- Supports the spring under a welding-current brush.
- Mounting: the front of an upright insulating plate. Two M3 screws, 12 mm apart, come through from behind and stand 4 mm out of it. There is little room for a spanner in front.
- Spring: 20 mm across, upright, its axis 14.65 mm in front of the plate. Its lower end rests 19 mm below the screws. A guide inside it is held from below by an M4 screw.
- Force: 18 N in use, 26 N while the brush is pushed down to fit the turntable.
- Room: a fixed rod passes when the table tilts, so nothing may stand out more than 30 mm from the plate.
- Dusty workshop; 600 a year.

An angle does this job: a back on the plate and a foot under the spring. It is laser-cut from 2 mm DC01 and folded once, with a 2 mm inside radius.

The foot reaches 25 mm out, which covers the 20 mm spring and stays inside the 30 mm limit. It has a 4.5 mm hole on the spring's axis for the guide's screw. The back is 23 mm wide and 49 mm tall.

Its two 4.2 mm holes are for M3 clinch nuts, so the screws are tightened from behind and nobody has to hold a nut in front. These holes make the weakest section: 26 N × 13.65 mm / 9.7 mm³ = 37 MPa, so thin soft sheet is enough. The part is zinc-plated.

CAD program (CadQuery, mm):

```python
"""Spring seat. The back lies on y = 0, the foot's underside on z = 0."""

import cadquery as cq

CLEAR = {3: 3.4, 4: 4.5, 5: 5.5, 6: 6.6, 8: 9, 10: 11}  # ISO 273 medium
BRUSH_T = 20
BRUSH_PLAY = 0.3
HOLDER_BACK = 4.5
SEAT_W, SEAT_T, SEAT_TOP, SEAT_BOTTOM, SEAT_FOOT = 23, 2, 24, -25, 25
SEAT_SCREWS, SEAT_SCREWS_Z, SEAT_NUT_HOLE = 12, -4, 4.2
BRUSH_OUT = HOLDER_BACK + (BRUSH_T + BRUSH_PLAY) / 2  # the brush's middle, from the front of the insulating plate

bend, height = 2 * SEAT_T, SEAT_TOP - SEAT_BOTTOM
seat = (
    cq.Workplane("YZ")
    .moveTo(0, height)
    .lineTo(0, bend)
    .tangentArcPoint((-bend, 0), relative=False)
    .lineTo(-SEAT_FOOT, 0)
    .lineTo(-SEAT_FOOT, SEAT_T)
    .lineTo(-bend, SEAT_T)
    .tangentArcPoint((-SEAT_T, bend), relative=False)
    .lineTo(-SEAT_T, height)
    .close()
    .extrude(SEAT_W / 2, both=True)
)

foot_hole = cq.Workplane("XY").center(0, -BRUSH_OUT).circle(CLEAR[4] / 2).extrude(SEAT_T)
screw_holes = (
    cq.Workplane("XZ")
    .pushPoints([(side * SEAT_SCREWS / 2, SEAT_SCREWS_Z - SEAT_BOTTOM) for side in (-1, 1)])
    .circle(SEAT_NUT_HOLE / 2)
    .extrude(SEAT_T)
)

result = seat.cut(foot_hole).cut(screw_holes)
```
